- Purpose: spaces a machine's head from its mount, and guides the two legs of a sliding arm support.
- Datum: centre of the mount plate's upper face. The plate is 74 (x) by 60 (y) by 5 mm, with four M6 screws on a 40 mm square.
- The head's chassis lies 20 mm above the datum. The screws pass on into it.
- Legs: 10 mm steel rods along x, at y = ±40 and 6 mm above the datum. They slide by hand.
- An M5 knob from below clamps the front leg. An M4 dog-point screw from behind engages a flat on the rear leg.
- Room: an opening in the housing, 57.5 by 101.5 mm.
- Load: 160 N on the support, 190 mm from the centre, shared by the legs. 350 N at worst.
- Quantity: 400 a year.

I mill the block from 6061-T6, then anodise it. It is 56 by 100 mm, which passes the housing's opening, and 20 mm high between plate and chassis.

The legs run in closed 10.5 mm bores over the full 56 mm. At the outer mouth each leg presses with 80 × (190 + 28) / 56 = 311 N, or 680 N at worst, which the aluminium carries easily.

The bores lie low: only 0.75 mm would remain between them and the datum plane. So the block's two ends reach 5 mm down past the mount plate, with a 62 mm channel between them for the 60 mm plate. That leaves 5.75 mm under each bore, enough for the knob's M5 thread. Behind the rear bore 4.75 mm remain for the M4 stop screw.

The bores' outer mouths are countersunk to 11.5 mm, so that the rods enter easily.

The model, in build123d:

```python
"""Guide block."""

from build123d import *

X, Y, Z = Vector(1, 0, 0), Vector(0, 1, 0), Vector(0, 0, 1)
PITCH = {2: 0.4, 3: 0.5, 4: 0.7, 5: 0.8, 6: 1, 8: 1.25, 10: 1.5}
CLEAR = {2: 2.4, 3: 3.4, 4: 4.5, 5: 5.5, 6: 6.6, 8: 8.4}
POINT = 0.3  # height of a drill's point, as a share of its diameter
SMALL_SCREW = 5
DOG_SCREW = (4, 6)
MOUNT_L = 60
MOUNT_T = 5
MOUNT_Z = 657
MOUNT_SQUARE = 40
BLOCK_W, BLOCK_L, BLOCK_H, BLOCK_R = 56, 100, 20, 4
BLOCK_Z = MOUNT_Z + MOUNT_T
GUIDE_BORE = 10.5
GUIDE_Y = 40
GUIDE_Z = 668


def facing(at, way, x_dir=None):
    """A place whose z points along way."""
    return Location(Plane(origin=at, z_dir=way, x_dir=x_dir))


def revolved(outside, inside=(), mode=Mode.ADD, at=Location()):
    """Revolves the section between two outlines about z."""
    inside = list(inside) or [(0, outside[0][1])]
    if inside[0][0] and inside[0][1] != outside[0][1]:
        inside = [(0, outside[0][1]), (0, inside[0][1])] + inside
    points = list(outside) + ([(0, outside[-1][1])] if inside[-1][1] != outside[-1][1] else []) + inside[::-1]
    points = [(d / 2, z) for k, (d, z) in enumerate(points) if (d, z) != points[k - 1]]
    with BuildSketch(Plane(at * Plane.XZ.location)) as section:
        Polygon(*points, align=None)
    revolve(section.sketch, Axis(at.position, Plane(at).z_dir), mode=mode)


def hole(at, along, d, depth, **more):
    return {"at": tuple(Vector(at)), "along": tuple(Vector(along)), "d": d, "depth": depth, **more}


def tapped(at, along, size, depth, through=False):
    """A tapped hole: depth of full thread, or the thickness that it goes through."""
    depth += 2 * PITCH[size] * through
    return hole(at, along, round(size - PITCH[size] + 0.001, 1), round(depth + 1.5 * PITCH[size] + 0.1, 1), tap=size, tap_depth=depth)


def hole_outline(h):
    d, depth = h.get("ream", h["d"]), h["depth"]
    mouth = [(h["tap"], 0), (h["tap"], h["tap_depth"]), (d, h["tap_depth"])] if "tap" in h else [(d, 0)]
    if "countersink" in h:
        mouth = [(h["countersink"], 0), (mouth[0][0], (h["countersink"] - mouth[0][0]) / 2)] + mouth[1:]
    return mouth + [(d, depth), (0, depth + POINT * d)]


def drill(holes):
    for h in holes:
        revolved(hole_outline(h), mode=Mode.SUBTRACT, at=facing(h["at"], h["along"]))


def slab(x, y, z, mode=Mode.ADD):
    with Locations((x[0], y[0], z[0])):
        Box(x[1] - x[0], y[1] - y[0], z[1] - z[0], align=Align.MIN, mode=mode)


MOUNT_BOLTS = [(x * MOUNT_SQUARE / 2, y * MOUNT_SQUARE / 2) for x in (-1, 1) for y in (-1, 1)]
BLOCK_BOLT_HOLES = [hole((x, y, 0), Z, CLEAR[6], BLOCK_H + 1) for x, y in MOUNT_BOLTS]
BLOCK_CHANNEL = MOUNT_L / 2 + 1
BLOCK_ROD_HOLES = [hole((BLOCK_W / 2, y, GUIDE_Z - BLOCK_Z), -X, GUIDE_BORE, BLOCK_W + 1, countersink=GUIDE_BORE + 1) for y in (-GUIDE_Y, GUIDE_Y)]
BLOCK_KNOB_HOLE = tapped((0, -GUIDE_Y, -MOUNT_T), Z, SMALL_SCREW, 7, True)
BLOCK_STOP_HOLE = tapped((0, BLOCK_L / 2, GUIDE_Z - BLOCK_Z), -Y, DOG_SCREW[0], 5.5, True)

with BuildPart() as block:
    with BuildSketch(Plane.XY.offset(-MOUNT_T)):
        RectangleRounded(BLOCK_W, BLOCK_L, BLOCK_R / 2)
    extrude(amount=BLOCK_H + MOUNT_T)
    slab((-BLOCK_W, BLOCK_W), (-BLOCK_CHANNEL, BLOCK_CHANNEL), (-MOUNT_T, 0), Mode.SUBTRACT)
    drill(BLOCK_BOLT_HOLES + BLOCK_ROD_HOLES + [BLOCK_KNOB_HOLE, BLOCK_STOP_HOLE])

result = block.part
```
